Each drive wheel of a small indoor robot is pressed on the shaft of its own gearmotor. This part holds that motor to the deck. Dimensions are in mm: x outward from the robot's midplane, z up from the floor.

- Deck: 3 thick, underside at z = 25. It is open from x = 80 outward over a length of 32.3, centred on the axle. Inboard it has two 3.4 holes at x = 71.5, 21 apart, also centred on the axle.
- Gearmotor: face 12 wide and 10 high at x = 81.5, axle at z = 35, round boss of 4, two M1.6 threads 9 apart on a level line.
- Wheel: inner face at x = 85, tyre centre at x = 89.
- Load: 10 N upward at the tyre, with knocks well above that; motor torque up to 0.22 N m.
- Quantity: 400 a year.

The motor face stands upright and the deck lies flat, so one right-angle bend does the job. I cut the blank by laser from 1.5 mm stainless 304 and bend it once on a brake. With 3.5 mm between motor and wheel, a 1.5 wall leaves room for the M1.6 screw heads.

The foot goes under the deck. The wheel's load then presses it against the deck's edge and pulls each deck screw with only about 5 N. With the foot on top it would be about 20. The wall rises through the deck's opening to 18.5 above the foot's underside, and its 32 mm width fits that opening with 0.3 of play.

The tyre is 9 mm outside the deck's edge, so the foot bends by 10 × 9 = 90 N mm. Its section modulus is 32 × 1.5² / 6 = 12 mm³, which gives 7.5 MPa and a wide margin for knocks.

The boss has a 4.2 hole, 11.5 above the foot's underside, and the motor screws have 1.9 holes. The inner bend radius is 1.5.

CAD program (FreeCAD, mm):

```python
"""Motor bracket. Origin under the heel of the bend, midway along its width: x = 83, z = 23.5 on the robot. The foot runs along +X, towards the robot's midplane."""

import math

import FreeCAD as App
import Part
from FreeCAD import Vector

M3_CLEAR = 3.4
LOWER_Z = 25
TYRE_D = 70
AXLE_Z = TYRE_D / 2
MOTOR_PITCH = 9
BRACKET_T, BRACKET_W, BRACKET_H, BRACKET_FOOT, BRACKET_BEND_R = 1.5, 32, 18.5, 17, 1.5  # its foot lies under the deck, which the wheel's load presses it against
BRACKET_HOLE_IN, BRACKET_PITCH, BRACKET_CORNER_R = 11.5, 21, 3
BRACKET_Z = LOWER_Z - BRACKET_T
BRACKET_PILOT_D, M1_6_CLEAR = 4.2, 1.9


def section_point(x, z):
    return Vector(x, -BRACKET_W / 2, z)


bend = BRACKET_BEND_R + BRACKET_T  # outer radius, and the bend's centre in x and z
outer_mid = bend - bend * math.sqrt(0.5)
inner_mid = bend - BRACKET_BEND_R * math.sqrt(0.5)

heel_end = section_point(bend, 0)
foot_bottom = section_point(BRACKET_FOOT, 0)
foot_top = section_point(BRACKET_FOOT, BRACKET_T)
inner_foot = section_point(bend, BRACKET_T)
inner_upright = section_point(BRACKET_T, bend)
top_inner = section_point(BRACKET_T, BRACKET_H)
top_outer = section_point(0, BRACKET_H)
heel_start = section_point(0, bend)

section = Part.Wire([
    Part.LineSegment(heel_end, foot_bottom).toShape(),
    Part.LineSegment(foot_bottom, foot_top).toShape(),
    Part.LineSegment(foot_top, inner_foot).toShape(),
    Part.Arc(inner_foot, section_point(inner_mid, inner_mid), inner_upright).toShape(),
    Part.LineSegment(inner_upright, top_inner).toShape(),
    Part.LineSegment(top_inner, top_outer).toShape(),
    Part.LineSegment(top_outer, heel_start).toShape(),
    Part.Arc(heel_start, section_point(outer_mid, outer_mid), heel_end).toShape(),
])
bracket = Part.Face(section).extrude(Vector(0, BRACKET_W, 0))

corners = [
    e for e in bracket.Edges
    if abs(abs(e.CenterOfMass.y) - BRACKET_W / 2) < 1e-3
    and (abs(e.CenterOfMass.x - BRACKET_FOOT) < 1e-3 or abs(e.CenterOfMass.z - BRACKET_H) < 1e-3)
]
bracket = bracket.makeFillet(BRACKET_CORNER_R, corners)

holes = []
for y in (-BRACKET_PITCH / 2, BRACKET_PITCH / 2):
    holes.append(Part.makeCylinder(M3_CLEAR / 2, BRACKET_T, Vector(BRACKET_HOLE_IN, y, 0)))
for y, d in ((0, BRACKET_PILOT_D), (-MOTOR_PITCH / 2, M1_6_CLEAR), (MOTOR_PITCH / 2, M1_6_CLEAR)):
    holes.append(Part.makeCylinder(d / 2, BRACKET_T, Vector(0, y, AXLE_Z - BRACKET_Z), Vector(1, 0, 0)))

result = bracket.cut(holes)
Part.show(result)
```
